- Covers the retaining clip and shaft end in the middle of a pool cleaner's wheel. It comes off whenever the wheel does, so it must go on by hand and pry off again.
- Datum: the wheel's outer plane, measured inward.
- Recess for it: 33.6 mm across, with a ledge at 3 mm. Below that, a round pocket 30.8 mm across.
- The pocket's floor lies from 11 to 13.2 mm. It has two opposite windows, each 56 degrees wide, from 12.7 to 15.4 mm radius, open behind.
- The shaft's end stands at 8 mm, and the clip is 11 mm across.
- Nothing may stand proud of the wheel's outer plane.
- Sun, chlorine, knocks against pool walls; no working load.
- 180,000 a year.

Two sprung legs through the windows hold the cap without a screw. It is moulded in ASA, which keeps its colour in the sun.

The disc is 32.4 mm across and rests on the ledge. At 2.1 mm thick it stays 0.9 mm below the wheel's outer plane, and its edge is rounded so that a wall doesn't catch it.

Each leg is 9 mm wide and 1.5 mm thick, and follows the pocket's curve. Its barb reaches 0.45 mm behind the floor. Over about 10 mm of free length that would bend a flat leg to 1% strain, but the curve puts this one's inner corners 1.3 mm from its neutral axis instead of 0.75 mm: 3 x 1.3 x 0.45 / 10.2² = 1.7%. ASA stands about 1.9% in a snap that opens seldom, as this one does with its wheel, but only about 1.1% in one that opens often. The disc's rim lies flat on the ledge with 0.6 mm of room around it, so no blade would get under a plain disc. A notch right through its edge, midway between the legs, 6 mm wide and 2.5 mm deep, lets a 4 mm screwdriver in under it: 1.7 mm of the notch lies open to the pocket, and the blade is about 0.8 mm thick. The barb's holding face slopes 45 degrees from the floor, so that the legs slide out instead of breaking. At 30 degrees it would lock at a friction of 0.58, which ASA on ASA can reach; at 45 degrees it locks only at 1. Below the barb the leg tapers inward, which leads it into the window.

CAD program (CadQuery, mm):

```python
"""Hubcap."""

import math
import cadquery as cq

WHEEL_WALL, CAP_R, CAP_T, POCKET_R, POCKET_Z = 2.2, 16.2, 1.8, 15.4, -11
CAP_Z, CAP_LEG = -1.2, 9


def lean(height, degrees):
    return height * math.tan(math.radians(degrees))


def make_hubcap():
    hook, r = POCKET_Z - WHEEL_WALL - 0.1, POCKET_R - 0.15
    leg = [(r - 1.6, CAP_Z - 1), (r - 0.1, CAP_Z - 1), (r - 0.1, hook + 0.25), (r + 0.6, hook - 0.45), (r + 0.6, hook - 0.5), (r - 0.4, hook - 2.4), (r - 1.4, hook - 2.4)]  # the barb's back slopes 45 degrees from the floor, so that the cap pries off
    tip = CAP_LEG / 2
    root = tip + lean(CAP_Z - (hook - 3), 0.75)
    band = (
        cq.Workplane("YZ")
        .polyline([(-tip, hook - 3), (tip, hook - 3), (root, CAP_Z), (-root, CAP_Z)])
        .close()
        .extrude(20, both=True)
    )
    legs = cq.Workplane("YZ").polyline(leg).close().revolve(360, (0, 0), (0, 1)).intersect(band)
    # a notch lets a screwdriver in under the disc
    notch = (
        cq.Workplane("XY", origin=(0, CAP_R - 0.75, CAP_Z - CAP_T - 1))
        .placeSketch(cq.Sketch().rect(6, 3.5).vertices().fillet(0.5))
        .extrude(CAP_T + 2, taper=-1)
    )
    return (
        cq.Workplane("XY", origin=(0, 0, CAP_Z - CAP_T))
        .circle(CAP_R)
        .extrude(CAP_T + 0.3)
        .faces(">Z")
        .edges()
        .fillet(0.8)
        .union(legs)
        .cut(notch)
    )


result = make_hubcap()
```
